Two axes of a stone polishing machine are driven by racks, and one pinion design should serve both.

- Racks: module 3, 20 degrees, straight teeth, 30 wide.
- Shaft: 30 in diameter, with a key 8 x 7 x 36 that stands 3 out of the shaft. The pinion must not creep along it.
- The slower shaft turns at 23.7 rpm and has to feed at 4 m/min or more. The shaft's height above the rack can follow your pinion.
- Largest tooth force: 15 kN, if a drive at its peak jams on one pinion. In normal work it is about 2 kN.
- Lightly greased, behind covers, with some stone dust.

180 a year.

Speed and the keyway settle the number of teeth. With 18 teeth the feed is only 4.0 m/min and the rim above the keyway 5 mm thick. With 20 teeth, 23.7 rpm gives 4.5 m/min and the rim keeps 8 mm.

The face is 32 mm wide, so the 30 mm rack stays covered with a little error along the shaft. At 15 kN the tooth root sees 15,000 / (30 × 3 × 0.322) = 518 MPa. That is too much for plain C45, so the teeth are induction-hardened, which also helps against dust; a jam is still to be tested.

A hub of 48 mm diameter lengthens the piece to 46 mm. It gives the 36 mm key its full length and holds an M8 set screw, a quarter turn from the key, that stops the pinion from creeping.

Blanks are turned and the teeth hobbed, which suits 180 a year with a standard cutter. The keyway is broached, and the bore is ground so that the teeth run true on the shaft.

CAD program (build123d, mm):

```python
"""Pinion."""

import math
from build123d import *

RIGHT = (1, 0, 0)
FRONT = (0, -1, 0)
UP = (0, 0, 1)
HANG = (Align.CENTER, Align.CENTER, Align.MAX)
CUT = Mode.SUBTRACT
KEY = {19: (6, 6, 3.5, 30), 24: (8, 7, 4, 40), 30: (8, 7, 4, 36), 35: (10, 8, 5, 80), 48: (14, 9, 5.5, 80), 55: (16, 10, 6, 36)}  # DIN 6885: width, height, depth in the shaft, length
MODULE, PINION_TEETH, PINION_W, PINION_L, PINION_HUB, SHAFT_D = 3, 20, 32, 46, 48, 30
BACKLASH = 0.15


def at(x, y, z, axis=UP, ahead=None):
    """A place whose z points along axis; if that lies level, its y points up."""
    return Location(Plane((x, y, z), ahead or (RIGHT if axis[2] else (-axis[1], axis[0], 0)), axis))


def about(size):
    return -size / 2, size / 2


def block(x, y, z, mode=Mode.ADD):
    with Locations((sum(x) / 2, sum(y) / 2, sum(z) / 2)):
        Box(x[1] - x[0], y[1] - y[0], z[1] - z[0], mode=mode)


def holes(d, depth, places):
    with Locations(*places):
        Cylinder(d / 2, depth, align=HANG, mode=CUT)


def outline(points, plane=Plane.XY, radius=0):
    with BuildSketch() as sketch:
        Polygon(*points, align=None)
        if radius:
            fillet(sketch.vertices(), radius)
    face = sketch.sketch.face()
    return plane * (face if face.normal_at().Z > 0 else -face)


def turned(outside, inside=(), start=0, edge=0.5):
    """Half the section of a turned piece from its steps (diameter, length) along z, with the edges chamfered."""
    def side(steps, way):
        points, z = [], start
        for k, (d, length) in enumerate(steps):
            drops = [way * (d - steps[j][0]) / 2 if 0 <= j < len(steps) else math.inf for j in (k - 1, k + 1)]
            r, top = d / 2, z + length
            points += [(r - way * edge, z), (r, z + edge)] if drops[0] > edge and d else [(r, z)]
            points += [(r, top - edge), (r - way * edge, top)] if drops[1] > edge and d else [(r, top)]
            z = top
        return points
    points = side(outside, 1) + side(inside or [(0, sum(length for _, length in outside))], -1)[::-1]
    return outline([p for p, q in zip(points, points[1:] + points[:1]) if math.dist(p, q) > 1e-6], Plane.XZ)


def tip_d(module, teeth):
    return module * (teeth + 2)


def flank(module, teeth, angle, backlash, radii):
    """Radius and half angle of points on an involute tooth."""
    base = module * teeth / 2 * math.cos(math.radians(angle))
    def unwound(r):
        return math.tan(a := math.acos(min(base / r, 1))) - a
    return [(r, (math.pi / 2 - backlash / module) / teeth + unwound(module * teeth / 2) - unwound(r)) for r in radii]


def tooth_gaps(module, teeth, z, angle=20, backlash=BACKLASH):
    """What the hob takes out; a tooth stands on +x."""
    root, tip = module * (teeth / 2 - 1.25), tip_d(module, teeth) / 2 + 0.1
    low = max(root, module * teeth / 2 * math.cos(math.radians(angle)))
    side = [(r * math.cos(math.pi / teeth - a), r * math.sin(math.pi / teeth - a)) for r, a in flank(module, teeth, angle, backlash, [root, low, 0.6 * low + 0.4 * tip, tip])]
    with BuildSketch() as gap:
        with BuildLine():
            Polyline((root, 0), *side[:2 if low > root else 1])
            ThreePointArc(*side[1:])
            Line(side[-1], (tip + 1, 0))
            mirror(about=Plane.XZ)
        make_face()
    face = gap.sketch.face()
    return [Pos(0, 0, z) * Rot(0, 0, 360 * (k + 0.5) / teeth) * (face if face.normal_at().Z > 0 else -face) for k in range(teeth)]


def keyway_top(d):
    return d / 2 + KEY[d][1] - KEY[d][2] + 0.3


def hub_keyway(d, z):
    block((0, keyway_top(d)), about(KEY[d][0]), z, CUT)


with BuildPart() as pinion:
    revolve(turned([(tip_d(MODULE, PINION_TEETH), PINION_W), (PINION_HUB, PINION_L - PINION_W)], [(SHAFT_D, PINION_L)], -PINION_L))
    extrude(tooth_gaps(MODULE, PINION_TEETH, -PINION_L), PINION_W, mode=CUT)
    hub_keyway(SHAFT_D, (-PINION_L, 0))
    holes(8, PINION_HUB / 2, [at(0, -PINION_HUB / 2, (PINION_W - PINION_L) / 2, FRONT)])

result = pinion.part
```
